- In a valve actuator, a button pushes a gear down out of mesh. This part links the two and is the gear's axle.
- Heights are from the underside of the gear base, on one vertical axis.
- Base: blind 5.0 mm bore, straight from 10.5 down to −6.5. A spring in it pushes up with 3 to 7 N, and the part's foot rests at 6.
- Acetal gear: 11 mm long, bore 5.05 mm at its narrowest. It rests at 18.3 to 29.3, spins freely and follows the part both ways.
- Cover: 5.1 mm bore from 30.05 to 35. Its lower face is the upward stop.
- Button: 4.86 mm bore from 67.5 to 72, fitted last, from above. The rest enters from below.
- Motion: 4.3 mm down, then a 14° turn.
- Side load at motor peak, at most: 42/4.25 + 42 × 67/17/6.4 = 36 N.
- A sponge washer seals on it at 57 to 59, with damp air above. 3,000 a year.

The part has to slide in two bores, carry a spinning gear and still pass up through the cover. I make it a plain 4.9 mm pin, 66 mm long, turned from stainless 303, because its top end is exposed to damp and 303 cuts freely.

One diameter leaves 0.1 mm of play in the base and 0.2 mm in the cover. A collar above the gear would need thicker bar, so two E-clips hold the gear. Their grooves are 3.2 mm across and 0.65 mm wide, and leave the gear up to 0.3 mm of end float. The upper clip also meets the cover at 30.05 and stops the upward travel, so no separate stop is needed.

The grooves are the weakest sections. With 36 N midway between guides 19.6 mm apart, bending is 36 × 19.6 / 4 = 176 N mm. On 3.2 mm that gives about 55 N/mm², which 303 carries easily.

The top 4.5 mm presses into the button with 0.04 mm of interference. Both ends are chamfered 0.4 mm to enter their bores.

The part in build123d (millimetres):

```python
"""Release pin. Carries the release gear between two E-clips, and the button on its knurled end; the knurl is not drawn.
Drawn upward from its foot at z = 0, which rests at 6 above the underside of the gear base."""

from build123d import *

FIRST_WHEEL_W = 3
FIRST_PINION_W = 8
FIRST_Z = 18.3
FLOAT = 0.3
PIN_D = 4.9
PIN_Z = 6
PIN_TOP = 72
E_GROOVE_D = 3.2
E_T = 0.6
MOTOR_PINION_Z = FIRST_Z + FIRST_PINION_W
FIRST_TOP = MOTOR_PINION_Z + FIRST_WHEEL_W
CLIP_SEATS = (FIRST_Z - FLOAT / 2 - E_T, FIRST_TOP + FLOAT / 2)


def outline(points):
    """A face through the corners (x, y), or (x, y, radius) where one is rounded."""
    with BuildSketch() as face:
        with BuildLine():
            Polyline([p[:2] for p in points], close=True)
        make_face()
        for x, y, radius in (p for p in points if len(p) == 3):
            fillet(face.vertices().sort_by_distance((x, y, 0))[0], radius)
    return face.sketch


def turned(points):
    """The solid of revolution about z of a profile (radius, z)."""
    with BuildPart() as part:
        with BuildSketch(Plane.XZ):
            add(outline(points))
        revolve(axis=Axis.Z)
    return part.part


PIN_GROOVES = [CLIP_SEATS[0] - PIN_Z, CLIP_SEATS[1] - PIN_Z - 0.05]

r, length = PIN_D / 2, PIN_TOP - PIN_Z
grooves = [p for z in PIN_GROOVES for p in ((r, z), (E_GROOVE_D / 2, z), (E_GROOVE_D / 2, z + E_T + 0.05), (r, z + E_T + 0.05))]

result = turned([(0, 0), (r - 0.4, 0), (r, 0.4), *grooves, (r, length - 0.4), (r - 0.4, length), (0, length)])
```
